This is the removable end of a watertight battery and drive pod on a survey boat. It closes a welded boss with a 108 mm bore and a flat face 162 mm across, which has four M5 threads on a 128 mm circle. Two motor speed controllers, 56 × 24 × 15 mm and each passing 350 W, sit on its inner side and must lose their heat to the outside; each has two M3 screws 46 mm apart. Two M16 × 1.5 cable glands with 8 mm necks pass through it. Waves wash over it, and it comes off for service. 40 a year.

Heat and sealing both point to one solid piece of aluminium, so the cap is turned from 6061-T6 bar.

A plug of 107.8 mm enters the bore for 9 mm and carries a 102 × 3.5 O-ring. The groove leaves 2.8 mm for the 3.5 mm cord, a squeeze of 20%. A radial seal like this does not depend on how tight the four countersunk M5 screws are.

The middle is recessed 94 mm across, down to a 10 mm floor. The controllers lie flat on it, 24 mm above and below the centre, with the outside air or water right behind them. The floor also gives the gland threads more than their 8 mm, and holds blind M3 threads that cannot leak.

The glands sit 26 mm to each side, between the controllers. The flange is 144 mm across, which covers the screw heads and stays within the boss.

The part in CadQuery (millimetres):

```python
"""Tail cap. Closes the tail on an O-ring, and cools the two speed controllers on its inner face."""

import cadquery as cq

PITCH = {3: 0.5, 4: 0.7, 5: 0.8, 6: 1.0, 8: 1.25, 12: 1.75, 16: 1.5}  # ISO 261; M16 x 1.5 is the gland thread of EN 60423
CLEAR = {3: 3.4, 4: 4.5, 5: 5.5, 6: 6.6, 8: 9.0, 12: 12.2, 16: 16.3}
TAIL_BORE = 108
TAIL_CAP_D, TAIL_CAP_T, TAIL_PLUG, TAIL_PCD, TAIL_RECESS, TAIL_FLOOR, TAIL_GLAND_V = 144, 9, 9, 128, 94, 10, 26
O_RING = (102, 3.5)
ESC_Z = 24
ESC_SCREW = 23


def tapped(body, m, plane, points, depth):
    """Blind tapped holes, drilled three pitches deeper than the thread."""
    body = body.copyWorkplane(plane).pushPoints(points).circle(m / 2).cutBlind(depth)
    drill = round(m - PITCH[m], 1)
    return body.copyWorkplane(plane).pushPoints(points).circle(drill / 2).cutBlind(depth + 3 * PITCH[m])


r, plug, root, floor = TAIL_CAP_D / 2, TAIL_BORE / 2 - 0.1, TAIL_BORE / 2 - 0.8 * O_RING[1], TAIL_CAP_T - TAIL_FLOOR
top = cq.Workplane("XY", origin=(0, 0, TAIL_CAP_T))
inner = cq.Workplane("XY", origin=(0, 0, floor))

cap = (
    cq.Workplane("XZ")
    .polyline([
        (0, TAIL_CAP_T), (r - 2, TAIL_CAP_T), (r, TAIL_CAP_T - 2), (r, 0), (plug, 0),
        (plug, -2), (root, -2), (root, -6.8), (plug, -6.8),
        (plug, 0.8 - TAIL_PLUG), (plug - 0.8, -TAIL_PLUG),
        (TAIL_RECESS / 2, -TAIL_PLUG), (TAIL_RECESS / 2, floor), (0, floor),
    ])
    .close()
    .revolve(360, (0, 0, 0), (0, 1, 0))
)

# Clearance holes, countersunk for ISO 10642.
cap = cap.copyWorkplane(top).polarArray(TAIL_PCD / 2, 45, 360, 4).cskHole(CLEAR[5], 2 * 1.12 * 5, 90)
cap = cap.copyWorkplane(top).pushPoints([(-TAIL_GLAND_V, 0), (TAIL_GLAND_V, 0)]).hole(16)
cap = tapped(cap, 3, inner, [(x, y) for x in (-ESC_SCREW, ESC_SCREW) for y in (-ESC_Z, ESC_Z)], 6)

result = cap
```
